A bait boat is lifted by a handle whose two pivots pull on a thin plastic lid. Design the piece under the lid that spreads one pivot's pull sideways toward the lid's hold-down posts. We need 400 a year.

Take the pivot axis as datum, x across the boat and y up, in mm. An M5 screw passes along the axis. A steel ring, 14 outside and 1 thick, lies between the lid's end wall and your piece, and an 11.8 mm flange nut clamps the other side.

The lid's underside is an arc of about 2,196 radius with its top at y = -3.4. Round the pivot it rises into a ridge with room up to y = 7.4. The deck is at y = -15.5. Between x = ±60 a soft sponge seal, fixed to the lid, runs under your piece; its top is at y = -15 before it is squeezed. The posts are 14 across. On the ring's side of your piece's near face, their centres stand 8.5 from it at x = ±111, or 5.5 from it at x = ±114.

The pull is up to 56 N upward. The space is damp.

The pull has to travel about 110 mm to each side in a space only 12 mm high, so I stand a flat plate on edge. It is laser-cut from 3 mm aluminium 5052, which resists damp and needs no bend.

The back follows the lid's arc with 0.1 mm for glue, so the plate supports the lid along its whole length, except at the ridge. The bottom edge is straight at y = -14.5, 1 mm above the deck and 0.5 mm above the free seal. Once squeezed, the soft sponge may touch the edge. That leaves 11 mm of depth near the middle. With 56 N at the centre of a 228 mm span, the moment beside the eye is about 3,000 N mm. The section modulus is 3 x 11² / 6 = 60 mm³, so the stress is 50 MPa, well within this alloy.

The eye is 14 mm across, the same as the steel ring, and reaches y = 7 in the ridge. Its hole is 5.2 mm for the M5 screw. The length is 212 mm, which leaves 2.7 mm to the closest posts.

The model, in OpenSCAD:

```openscad
// Lid beam. Its back follows the lid's crown, and its eye rises into the hump; drawn about the pivot, with y up.

$fn = 96;

WALL = 2.5;
BOND = 0.1;
LID_TOP = 203;
CROWN_ACROSS = 2200;
CROWN_ALONG = 9000;
MOUTH_L = 302;
// under the lid a beam leads the pull of each pivot out toward the posts
LID_BEAM_L = 212;
LID_BEAM_T = 3;
LID_BEAM_Z = 188;
LID_BEAM_EYE = 14;
LID_BEAM_R = 2.5;
PIVOT_Z = 202.5;
PIVOT_HOLE = 5.2;
PIVOT_RING_T = 1;  // between lid and beam a steel ring takes the nut's clamp, and an O-ring within it seals the hole

reach = MOUTH_L / 2 + WALL + PIVOT_RING_T + LID_BEAM_T;
sag = CROWN_ALONG - sqrt(pow(CROWN_ALONG - WALL, 2) - pow(reach, 2)) + BOND;
foot = LID_BEAM_Z - PIVOT_Z;

module bar() {
    intersection() {
        translate([0, LID_TOP - CROWN_ACROSS - PIVOT_Z])
            circle(CROWN_ACROSS - sag, $fn = 3600);
        translate([-LID_BEAM_L / 2, foot])
            square([LID_BEAM_L, -foot]);
    }
}

module web() {
    difference() {
        // inner corners, where the eye meets the back
        offset(r = -LID_BEAM_R) offset(delta = LID_BEAM_R)
            union() {
                // outer corners, at the ends
                offset(r = LID_BEAM_R) offset(delta = -LID_BEAM_R)
                    bar();
                circle(d = LID_BEAM_EYE);
            }
        circle(d = PIVOT_HOLE);
    }
}

linear_extrude(LID_BEAM_T)
    web();
```
